This part joins a robot's elbow joint to the open end of its upper arm tube, 1,000 times a year. Measured from the joint's end face, the joint offers a Ø84 H7 recess 6.5 mm deep, with eight M4 threads 7.5 mm deep on a Ø72 circle, the first at 22.5°, and a Ø3 dowel at 0° standing 4 mm out of the floor. The tube butts on that end face; its Ø80 socket is 24 mm deep, and eight countersunk holes for M4 × 10 screws lie 7.5 mm from its end at 0°, 45° and so on, their heads 43.5 mm from the axis. The inside can't be reached once the tube is on, a cable with its plug runs through the middle, and the connection bends with up to 100 Nm.

Since nobody can reach inside later, the part is first bolted to the joint and then held through the tube's wall. It is a stepped ring: Ø83.96 mm fills the recess, and Ø79.96 mm reaches 12 mm into the tube. Eight M4 screws pass lengthwise. At 100 Nm the most loaded takes 2 × 100 / (8 × 0.036) = 694 N.

The Ø64 mm bore lets the cable through and leaves an 8 mm wall. The lengthwise screws' Ø7 mm heads just fit on its end face, and the radial screws get about 6.5 mm of thread without reaching the bore. The radial threads lie midway between the lengthwise holes. A Ø3.05 mm hole slips over the dowel, which only sets the angle; the pilot centres.

6061-T6 turned from seamless tube wastes little metal on a ring with so large a bore.

The part in FreeCAD (millimetres):

```python
"""Upper arm spigot. Z runs from the joint's end face into the tube."""

import math
import FreeCAD as App
import Part
from FreeCAD import Vector

EDGE = 0.4  # lead-in chamfer
CLEAR = {2: 2.4, 2.5: 2.9, 3: 3.4, 4: 4.5, 5: 5.5, 6: 6.6}

DOWEL_DEPTH = 4
SPIGOT = 18.5
DOWEL_SLIP = 3.05  # the hole that goes over a link's dowel: the pilot centres, and the dowel only clocks

r = 45
link_r = 36
link_m = 4
recess = 6.5
flange_r = r - 3
spigot = SPIGOT - recess  # how far a spigot reaches into its tube
gear_r = r - 5
SPIGOT_SCREW_Z = 7.5
DOWN = Vector(0, 0, -1)


def polar(r, angle):
    return r * math.cos(math.radians(angle)), r * math.sin(math.radians(angle))


def around(count, first=None):
    """Evenly spaced angles; they straddle X unless the first is given."""
    return [(180 / count if first is None else first) + k * 360 / count for k in range(count)]


def spots(r, angles, z=0):
    return [Vector(*polar(r, a), z) for a in angles]


pilot = Part.makeCylinder(flange_r - 0.02, recess, Vector(0, 0, -recess))
body = pilot.fuse(Part.makeCylinder(gear_r - 0.02, spigot)).removeSplitter()
part = body.cut(Part.makeCylinder(link_r - 4, SPIGOT + 2, Vector(0, 0, -recess - 1)))

# The inner and outer rims of both end faces
rims = [e for e in part.Edges
        if min(abs(e.CenterOfMass.z + recess), abs(e.CenterOfMass.z - spigot)) < 1e-4]
part = part.makeChamfer(EDGE, rims)

holes = [Part.makeCylinder(CLEAR[link_m] / 2, SPIGOT + 2, p, DOWN)
         for p in spots(link_r, around(8), spigot + 1)]
holes.append(Part.makeCylinder(DOWEL_SLIP / 2, DOWEL_DEPTH + 1.8,
                               Vector(link_r, 0, DOWEL_DEPTH + 0.8 - recess), DOWN))
for a in around(8, 0):
    holes.append(Part.makeCylinder(link_m / 2, 10, Vector(*polar(gear_r, a), SPIGOT_SCREW_Z),
                                   Vector(*polar(-1, a), 0)))

result = part.cut(holes)
Part.show(result)
```
